Shallow cups, 48 mm across the rim, are lifted by a gripper whose two jaws each move 5 mm. Design the finger for one jaw; 24 a year, and cups change often. From the gripper's axis and its body's underside (the jaws' rail hangs 9.5 mm lower), the jaw's outer face is at y = 15 when shut and ends at z = -35.5, with M4 threads at z = -21 and -30, each in a 5.5 mm recess 1 mm deep. The rim is widest at z = -52.5 and tapers to 38 mm at z = -56.5. Open fingers must pass down over it. A 31.5 mm pad on the axis presses inside the rim. The jaw closes with up to 73 N.

Because the cups keep changing, the finger is printed in PETG and can be redrawn and replaced within a day.

The paddle is 25.5 mm wide, so its lip supports a good length of rim. The lip's inner face is an arc of 24.5 mm radius, centred on the axis when the jaw is open. It therefore clears the 48 mm rim evenly, by 0.5 mm. Shut, the lip stands 19.5 mm from the axis, under the taper and still 3.7 mm from the pad. Above it the finger is hollowed to the rim's own cone and diameter.

The shank is 12.5 mm wide and starts 8.5 mm thick, then swells outward toward the paddle. Its weakest section is at the lower screw: 73 N x 26.5 mm over about 110 mm³ gives some 18 MPa.

The screw holes are bored for 5.5 mm steel limiters. These reach into the jaw's recesses, locate the finger and keep the preload off the plastic.

CAD program (build123d, mm):

```python
"""Paddle finger."""

from build123d import *

PIN_PLAY = 0.03
PINCH = 0.2  # the limiters end so far short of the jaw's metal, and their screws squeeze the print until they seat
FINGER_LIMITER = (4.2, 5.5, 8)
JAW_TRAVEL = 5
JAW_Y = (9, 15)
JAW_Z = -35.5
JAW_HOLES_Z = (-21, -30)
JAW_RECESS = 1  # a finger's two limiters stand so far into the jaw, as its dowels
FINGER_W, FINGER_T, FINGER_TOP, FINGER_TOP_R, FINGER_EDGE_R = 12.5, 8.5, -15, 3.5, 1.2
FINGER_COUNTERBORE_D, FINGER_HOLE_D = 7.8, FINGER_LIMITER[1] + PIN_PLAY
PADDLE_W, PADDLE_Y, PADDLE_Z, PADDLE_ROOT_R = 25.5, 33.5, (-62.5, -47), 4
PADDLE_KNEE, PADDLE_SWELL, PADDLE_RIM_R, PADDLE_LIP_R, PADDLE_LIP_Z, PADDLE_NOSE_R = -19, 4.5, 24, 19.5, (-56.5, -52.5), 4
PADDLE_OPEN_R = PADDLE_LIP_R + JAW_TRAVEL  # the lips are round about the axis when open, and so pass the work's rim
UP = (Align.CENTER, Align.CENTER, Align.MIN)
DOWN = (Align.CENTER, Align.CENTER, Align.MAX)
CUT = Mode.SUBTRACT


def facing(direction, *points):
    """Places on a face that looks along direction."""
    return Locations(*[Plane(p, z_dir=direction).location for p in points])


def bore(d, depth, lead=0):
    """A flat-bottomed or through hole at each place, with its lead-in."""
    Cylinder(d / 2, depth, align=DOWN, mode=CUT)
    if lead:
        Cone(d / 2, d / 2 + lead, lead, align=DOWN, mode=CUT)


def seated(d, length, head_d, room):
    """A sleeve's hole below each place, and room for its screw's head above."""
    bore(d, length)
    Cylinder(head_d / 2, room, align=UP, mode=CUT)


def outline(corners, plane=Plane.XY):
    """A face through corners (u, v) or (u, v, radius)."""
    with BuildSketch(plane) as sketch:
        with BuildLine():
            Polyline(*[c[:2] for c in corners], close=True)
        make_face()
        for c in corners:
            if len(c) > 2 and c[2]:
                fillet(sketch.vertices().sort_by_distance(c[:2])[0], c[2])
    return sketch.sketch


def turned(profile):
    """A body of revolution about z through (diameter, z) or (diameter, z, radius)."""
    with BuildPart() as part:
        revolve(outline([(d / 2, *rest) for d, *rest in profile], Plane.XZ), Axis.Z)
    return part.part


FINGER_IN, FINGER_OUT = JAW_Y[1], JAW_Y[1] + FINGER_T
FINGER_SCREWS = [(0, FINGER_IN - JAW_RECESS + FINGER_LIMITER[2] + PINCH, z) for z in JAW_HOLES_Z]


def finger_holes():
    with facing((0, 1, 0), *FINGER_SCREWS):
        seated(FINGER_HOLE_D, FINGER_LIMITER[2], FINGER_COUNTERBORE_D, FINGER_T)


bottom, top = PADDLE_Z
half, wide = FINGER_W / 2, PADDLE_W / 2
front = outline([(-half, FINGER_TOP, FINGER_TOP_R), (-half, top, PADDLE_ROOT_R), (-wide, top, 1.5), (-wide, bottom, 1.5),
                 (wide, bottom, 1.5), (wide, top, 1.5), (half, top, PADDLE_ROOT_R), (half, FINGER_TOP, FINGER_TOP_R)], Plane.XZ)
with BuildPart() as part:
    with BuildSketch(Plane.YZ):
        with BuildLine():
            Polyline((FINGER_IN, JAW_Z), (FINGER_IN, FINGER_TOP), (FINGER_OUT, FINGER_TOP), (FINGER_OUT, PADDLE_KNEE))
            Spline((FINGER_OUT, PADDLE_KNEE), (FINGER_OUT + PADDLE_SWELL, JAW_Z), (PADDLE_Y, top - 4), tangents=[(0, -1), (0, -1)])
            Polyline((PADDLE_Y, top - 4), (PADDLE_Y, bottom), (JAW_Y[0], bottom), (JAW_Y[0], top - 0.5), (PADDLE_RIM_R - 1, top - 0.5))
            Spline((PADDLE_RIM_R - 1, top - 0.5), (FINGER_IN, JAW_Z), tangents=[(-0.5, 1), (-0.5, 1)])
        make_face()
    extrude(amount=PADDLE_W, both=True)
    extrude(front, 2 * PADDLE_Y, both=True, mode=Mode.INTERSECT)
    fillet([e for face in part.faces() if face.normal_at().Y > 0.3 for e in face.edges() if abs(e.center().X) > half - 2 or e.center().Z in (bottom, FINGER_TOP)], FINGER_EDGE_R)
    with Locations((0, -JAW_TRAVEL, 0)):
        add(turned([(0, bottom - 1), (2 * PADDLE_Y, bottom - 1), (2 * PADDLE_Y, bottom), (2 * PADDLE_OPEN_R, bottom, PADDLE_NOSE_R), (2 * PADDLE_OPEN_R, top + 2), (0, top + 2)]), mode=CUT)
    add(turned([(0, PADDLE_LIP_Z[0]), (2 * PADDLE_LIP_R - 1, PADDLE_LIP_Z[0]), (2 * PADDLE_RIM_R, PADDLE_LIP_Z[1]), (2 * PADDLE_RIM_R, top + 2), (0, top + 2)]), mode=CUT)
    finger_holes()

result = part.part
```
